Each end of the robot's plastic skirt is held by two screws, and each screw needs something solid to bite into. Please design that piece; we use 40 a year.

It hangs from the underside of a horizontal steel chassis plate, to which it may be joined for good. The screw's axis is level, 69 mm below that underside. The skirt brings a flat vertical back face, 64 mm wide, reaching 60 mm above and below the axis. It has a 6 mm hole and is 4 mm thick under the screw's head. The screw is an M5 × 10.

Worst load: someone pulls the skirt end outward with one hand, 150 N, all on one screw. The skirt comes off for every battery change, so the thread is used again and again. Floors may be wet.

A plain tab does this: S235, laser-cut, tapped, and welded by its upper edge under the chassis plate.

It is 6 mm thick. The screw has 10 − 4 = 6 mm left beyond the skirt's back, so it fills the whole thread without standing out behind. Steel stands up to repeated use better than a thread in the plastic would. Bare S235 would rust over wet floors, so the tab is painted together with the chassis; its thread is plugged meanwhile, and greased afterwards.

The tab is 36 mm wide and 81 mm long, which leaves 12 mm below the screw. The pull bends it at the weld: 150 N × 69 mm / 216 mm³ = 48 MPa, far below yield. The end moves about 0.1 mm, so the skirt's seam stays put. The two lower corners are rounded to 8 mm.

The part in CadQuery (millimetres):

```python
"""Band lug. Hangs from the chassis plate behind the skirt's back face, and takes the skirt's screw.
The origin lies on the screw's axis, 14 mm outward of that back face; x points outward, z up."""

import cadquery as cq

SKIRT_SPLIT = 182
POCKET_DEPTH = 12
POCKET_Z = SKIRT_SPLIT - POCKET_DEPTH / 2
POCKET_BACK = 14
PLATE = 6
TUBE = 30
RAIL_Z = 215
TOP_PLATE_Z = RAIL_Z + TUBE

height = TOP_PLATE_Z - POCKET_Z + 12

lug = (
    cq.Workplane("YZ")
    .workplane(offset=-POCKET_BACK)
    .moveTo(0, -12 + height / 2)
    .rect(36, height)
    .moveTo(0, 0)
    .circle(5 / 2)
    .extrude(-PLATE)
    .edges("|X and <Z")
    .fillet(8)
)

result = lug
```
